Behind each of three hollow robot motors, a standing tube guides a cable bundle about 10 mm thick through the turning shaft, and this piece holds the tube's end. The tube is 18 mm outside, 17 mm inside and up to 143.5 mm long, and must stay central in a 20 mm shaft bore; a plastic bush steadies its far end. The piece lies on the back of an encoder 60 mm in diameter, whose 1.6 mm thick back plate has a centring hole of 24 mm; three M3 screws pass through on a 53 mm circle, at 60°, 180° and 300°. Cable brackets are screwed to its back: one at 0°, with M3 screws at 17 and 24 mm radius, and on one of the motors another at 120°, with two M3 screws 7 mm apart, 16 mm out. Angles run anticlockwise as one looks at the back. The bundle twists and rubs at the mouth. 1,800 a year.

Only 1 mm separates tube and shaft, so centring comes first. A spigot of 23.96 mm, 1.5 mm high, enters the encoder's hole. The tube's seat, 18.1 mm wide and 4 mm deep, is concentric with it. The tube is bonded there and ends on a step, whose 17 mm bore continues the tube's own. The seat's 0.1 mm of play would let the tube lean by 3.5 mm at its far end, so a jig holds it in line with the spigot while the bond sets.

The mouth at the back is rounded by 2 mm, so that the twisting bundle meets no edge.

The disc is 59 mm in diameter, just inside the encoder's rim, and 5 mm thick. That gives the M3 bracket threads ten turns. Every piece has both brackets' threads, used or not, so one part serves all three motors.

Turning from 6061 bar makes all the round features on one axis; the seven holes are drilled afterwards, and four of them tapped.

CAD program (FreeCAD, mm):

```python
"""Guide flange 24. Its back looks toward -Z, so an angle of 120° seen from the back is -120° about the program's Z."""

import math
import FreeCAD as App
import Part
from FreeCAD import Vector

PILOT_PLAY = 0.04  # off the diameter of a spigot
CLEARANCE = {3: 3.4, 4: 4.5, 5: 5.5, 8: 9, 10: 11}


def polar(radius, angle):
    return radius * math.cos(math.radians(angle)), radius * math.sin(math.radians(angle))


def circle_of(d, count, first):
    """Points on a bolt circle."""
    return tuple(polar(d / 2, first + k * 360 / count) for k in range(count))


def grid_of(xs, ys):
    return tuple((x, y) for x in xs for y in ys)


def below(z):
    """A place at that height whose Z points down."""
    return App.Placement(Vector(0, 0, z), App.Rotation(Vector(1, 0, 0), 180))


# What sits on the hollow rotor shaft
land = 24  # under cam, brake hub and code disc
shaft_bore = 20
brake_d = 60
screw_circle = 53
tube = shaft_bore - 2  # the standing tube that keeps the harness off the shaft, 1 clear of it all round

REGISTER = 1.5  # end shield, brake, encoder and guide flange each centre the next
GUIDE_WALL = 0.5
GUIDE_FLANGE = 5
GUIDE_MOUTH = 2
FINGER_T = 1.5
FINGER_POINTS = grid_of((17, 24), (0,))
POST_POINTS = grid_of((-3.5, 3.5), (8.5,))


def guide_flange_profile():
    """It lies on the encoder's back, at z = 0."""
    bore, seat, spigot, r = tube / 2 - GUIDE_WALL, tube / 2 + 0.05, (land - PILOT_PLAY) / 2, brake_d / 2 - 0.5
    corners = [
        (bore + GUIDE_MOUTH, -GUIDE_FLANGE),
        (r - 1, -GUIDE_FLANGE), (r, -GUIDE_FLANGE + 1),
        (r, -0.3), (r - 0.3, 0),
        (spigot, 0),
        (spigot, REGISTER - 0.3), (spigot - 0.3, REGISTER),
        (seat + 0.3, REGISTER), (seat, REGISTER - 0.3),
        (seat, -GUIDE_FLANGE / 2),
        (bore, -GUIDE_FLANGE / 2),
        (bore, -GUIDE_FLANGE + GUIDE_MOUTH),
    ]
    points = [Vector(x, 0, z) for x, z in corners]
    # the mouth of a bore for wires is rounded
    reach = GUIDE_MOUTH * (1 - math.sqrt(0.5))
    mouth = Part.Arc(points[-1], Vector(bore + reach, 0, -GUIDE_FLANGE + reach), points[0])
    return Part.Wire(Part.makePolygon(points).Edges + [mouth.toShape()])


def drill(place, points, d):
    """Through holes in the flange, at points on its back."""
    tools = []
    for x, y in points:
        p = place.multVec(Vector(x, y, 0))
        tools.append(Part.makeCylinder(d / 2, GUIDE_FLANGE + 2, p - Vector(0, 0, 1)))
    return tools


back = below(-GUIDE_FLANGE)

# On the back of the guide flange, between two of its screws. The bundle that is tied to it runs clear of the mouth.
post_place = (back * App.Placement(Vector(0, 0, 0), App.Rotation(Vector(0, 0, 1), 30))
              * App.Placement(Vector(0, tube / 2 - FINGER_T, 0), App.Rotation()))

screws = drill(back, circle_of(screw_circle, 3, 60), CLEARANCE[3])
post = drill(post_place, POST_POINTS, 3)
finger = drill(back, FINGER_POINTS, 3)

profile = Part.Face(guide_flange_profile())
turned = profile.revolve(Vector(0, 0, 0), Vector(0, 0, 1), 360)
piece = Part.makeSolid(turned.Shells[0])

result = piece.cut(screws + post + finger)
Part.show(result)
```
